- Brings isopropyl alcohol from the left drum's suction fitting, high on a partition, down to that drum's valve. 60 a year.
- Datum: the valve's weld end, a 19.05 mm stub with a 1.6 mm wall that points left.
- Fitting: a 3/4 in compression socket that faces the rear. The tube must end 538 mm left of the datum, 1,150 mm above it and 101 mm in front of it. The last 24.4 mm lies in the socket, and the nut backs off over 11 mm of thread.
- Two spring clips for 19.05 mm tube stand 538 mm to the left, at 380 and 765 mm above the datum and in its depth.
- Flow 25 L/min, under suction: 786 × 9.81 × 1.25 m = 9.6 kPa of lift.
- The solvent must stay free of particles and metal. Few welders are qualified for such lines, so joints should be few.

Every weld in this line takes up a qualified welder, and is one more place where air can be drawn in. So the whole way is one 316L tube with two bends, where elbows would add four welds.

- **Tube, 19.05 × 1.6 mm.** It matches the valve's stub, as an orbital weld needs. In its 197 mm² bore 25 L/min runs at 2.1 m/s, which spares the pump's suction.
- **Route.** It runs 538 mm to the left, 1,150 mm up through both clips, and 101 mm forward into the fitting.
- **Bends, 38 mm radius.** That is twice the tube's diameter. It leaves 39 mm of straight tube behind the fitting's nut, so the nut can back off its 11 mm of thread.
- **Ends.** The lower one is welded to the valve on the bench. The upper one is plain and is clamped in the cabinet, where nobody then has to weld.

The tube can be electropolished before it is welded, which leaves a smooth bore that sheds little.

CAD program (OpenSCAD, mm):

```openscad
// Left downcomer.

$fn = 96;

TUBE = 50;
LINER = 1.2;
BAY_END = 1655;
PARTITION = 750;
MID = (TUBE + BAY_END) / 2;
PARTITION_FACE = PARTITION - LINER;
HOSE_OFFSET = 614;
HOSE_SPAN = 124;
OVERHEAD = 1640;
LINE = 19.05;
LINE_WALL = 1.6;
LINE_BEND = 38;
PLATE_Y = PARTITION + TUBE;
PLATE_T = 3;
VALVE_BASE = 20;
VALVE_END = 55;
LINE_Y = PLATE_Y + PLATE_T + TUBE + VALVE_BASE;
LINE_INSERTION = 24.4;
BULKHEAD_END = -47.5;
SUCTION_Z = 490;
VALVE_X = 145;
SUCTION_X = HOSE_OFFSET + HOSE_SPAN;
BULKHEAD_BACK = PARTITION_FACE - BULKHEAD_END - LINE_INSERTION;
eps = 0.01;

function downcomer_route(side) =
    let (x = MID + side * SUCTION_X)
    [
        [MID + side * (VALVE_X + VALVE_END), LINE_Y, SUCTION_Z],
        [x, LINE_Y, SUCTION_Z],
        [x, LINE_Y, OVERHEAD],
        [x, BULKHEAD_BACK, OVERHEAD]
    ];

function about(origin, points) = [for (point = points) point - origin];

route = downcomer_route(-1);
points = about(route[0], route);

run = -points[1].x;
rise = points[2].z;
reach = -points[3].y;

module bend(r) {
    rotate_extrude(angle = 90)
        translate([LINE_BEND, 0])
            circle(r);
}

// Solid rod along the route, lengthened by extra at both open ends
module rod(r, extra = 0) {
    // Out from the valve
    translate([extra, 0, 0])
        rotate([0, -90, 0])
            cylinder(r = r, h = run - LINE_BEND + extra + eps);

    translate([-run + LINE_BEND, 0, LINE_BEND])
        rotate([90, 0, 0])
            rotate([0, 0, 180])
                bend(r);

    // Up to the overhead
    translate([-run, 0, LINE_BEND - eps])
        cylinder(r = r, h = rise - 2 * LINE_BEND + 2 * eps);

    translate([-run, -LINE_BEND, rise - LINE_BEND])
        rotate([90, 0, 90])
            bend(r);

    // Across to the bulkhead
    translate([-run, -LINE_BEND + eps, rise])
        rotate([90, 0, 0])
            cylinder(r = r, h = reach - LINE_BEND + extra + eps);
}

difference() {
    rod(LINE / 2);
    rod(LINE / 2 - LINE_WALL, extra = 1);
}
```
